- One of two folding blades on a drone rotor that turns clockwise seen from above. Six per drone, 600 a year.
- Datum: pivot axis, x toward the tip. The pivot is 35.5 mm from the rotor's axis; the tip must be 405 mm from the pivot.
- Thrust per blade: 56 N in the hover, 125 N at 4,200 rpm. Pull at the root is then 3.5 kN.
- Hub: the root is held between washers 8 mm apart. A block on the hub, 17.5 mm from the pivot toward the rotor's axis, stops the folded blade at 92° either way.
- An aluminium insert joins blade to pivot: an eye 16 mm across and 8 mm high, with a 10.1 mm bore, and a tongue 2 mm thick and 28 mm wide, ending at x = 31. The tongue has five 7 mm holes, and a 2.5 mm locating hole at x = −11.
- Rain, sun, pesticide, 0 to 40 °C. Blades must match closely in weight.

Six hundred equal blades a year, with a twisted surface and metal inside, suit injection moulding. Glass-filled nylon flows round the insert and through its five holes; those plugs hand over the pull. They bear 3,500 / (5 × 7 × 2) = 50 MPa at full speed, which is the first thing to test, hot and wet.

The root is 8 mm thick to fit the washers. The neck is weakest beside the end of the insert's tongue, where about 170 mm² of nylon is left; the direct pull there is 21 MPa. Thrust bends the neck as well: 125 N acting about 240 mm farther out makes 30 N·m. On a section of 37 × 5.9 mm that would be some 140 MPa if the blade were stiff, more than the roughly 100 MPa that this nylon holds when wet. The blade is limber, and the pull straightens most of that away. What remains comes on top of the 21 MPa, and a spin test has to measure it before the blade flies.

The chord, seen from above, grows to 70 mm at x = 101 and narrows to 13 mm at the tip. Pitch falls from 17° to 10°, because the outer part moves faster through the same downward flow. Thickness, measured upright, is 5.9 mm at the widest part; square to the chord it is 5.6 mm. The edges are 0.9 mm thick along the blade, so that the tool fills.

The thickest part of the section lies well forward and the tip isn't swept back. Both work against flutter, which a spin test has to confirm.

The model, in CadQuery:

```python
"""Blade CW."""

import math
import cadquery as cq

ROOT_T = 8
ROOT_R = 17
ROOT_L = 19
ROOT_BORE = 10.1
INSERT_HUB, INSERT_T, INSERT_R, INSERT_L, INSERT_PIN = 16, 2, 14, 31, (-11, 2.5)  # the root's metal eye, and the hole that clocks it in the mould
INSERT_KEYS, INSERT_KEY_D = [(12, -7.5), (12, 7.5), (24, -8.5), (24, 0), (24, 8.5)], 7
BLADE = [(18, 33, 16.5, 0, 0, 7.6, 0, 6.6), (30, 37, 18, 0, 2, 6.2, 0, 5.6), (48, 44, 18.5, -0.5, 10, 6, 0.5, 3), (72, 62, 23, -2, 17, 5.9, 2, 0.9), (101, 70, 25, -4, 17, 5.9, 3, 0.9),
         (127, 68, 24, -4, 16.5, 5.9, 2.8, 0.9), (154, 63, 23, -4, 15.5, 5.8, 2.6, 0.9), (226, 51, 20, -4, 13, 5.2, 2, 0.9), (298, 42, 17, -6, 11.5, 4.2, 1.6, 0.9), (355, 33, 14, -8, 10.5, 3.1, 1.2, 0.9),
         (387, 25, 11, -10, 10, 2.5, 0.8, 0.9), (405, 13, 6, -11, 10, 1.8, 0.3, 0.9)]
CHORD_STATIONS, CHORD_DEPTHS = [0, 0.06, 0.16, 0.32, 0.52, 0.76, 1], [0, 0.74, 0.98, 0.96, 0.64, 0.22, 0]


def blade_line(row, sense, face):
    """Points from the leading to the trailing edge: face 1 on top, -1 below, 0 on the camber line."""
    x, chord, lead, height, pitch, thick, camber, land = row
    points = []
    for s, full in zip(CHORD_STATIONS, CHORD_DEPTHS):
        depth = land + (thick - land) * full
        z = height + (0.5 - s) * chord * math.tan(math.radians(pitch)) + 4 * camber * s * (1 - s) + face * depth / 2
        points.append(cq.Vector(x, sense * (lead - s * chord), z))
    return points


def blade_curve(row, sense, face):
    return cq.Edge.makeSpline(blade_line(row, sense, face), parameters=CHORD_STATIONS)


def tongue_outline(plane, radius, length):
    return (
        plane.moveTo(0, -radius)
        .lineTo(length, -radius)
        .lineTo(length, radius)
        .lineTo(0, radius)
        .threePointArc((-radius, 0), (0, -radius))
        .close()
    )


def blade_root():
    half = tongue_outline(cq.Workplane("XY"), ROOT_R, ROOT_L).extrude(ROOT_T / 2, taper=1)
    return (
        half.union(half.mirror("XY"))
        .faces(">Z").workplane(origin=(0, 0, 0))
        .hole(ROOT_BORE)
        .pushPoints([(INSERT_PIN[0], 0)])
        .hole(INSERT_PIN[1])
    )


def make_blade_insert():
    """Moulded in. Its eye bears on the pivot, and its tongue hands the pull to the blade's full width by five keys."""
    tongue = (
        tongue_outline(cq.Workplane("XY").workplane(offset=-INSERT_T / 2), INSERT_R, INSERT_L)
        .extrude(INSERT_T)
        .edges("|Z and >X")
        .fillet(5)
    )
    return (
        tongue.union(cq.Workplane("XY").cylinder(ROOT_T, INSERT_HUB / 2))
        .faces(">Z").workplane(origin=(0, 0, 0))
        .hole(ROOT_BORE)
        .pushPoints(INSERT_KEYS)
        .hole(INSERT_KEY_D)
        .pushPoints([(INSERT_PIN[0], 0)])
        .hole(INSERT_PIN[1])
    )


def blade(sense):
    """Weighed and paired to 0.2 g; each rotor is balanced with its pair."""
    sections = []
    for row in BLADE:
        top, bottom = blade_curve(row, sense, 1), blade_curve(row, sense, -1)
        sections.append(cq.Wire.assembleEdges([
            top,
            cq.Edge.makeLine(top.endPoint(), bottom.endPoint()),
            bottom,
            cq.Edge.makeLine(bottom.startPoint(), top.startPoint()),
        ]))
    return (
        cq.Workplane(obj=cq.Solid.makeLoft(sections))
        .union(blade_root())
        .cut(make_blade_insert())
    )


result = blade(-1)
```
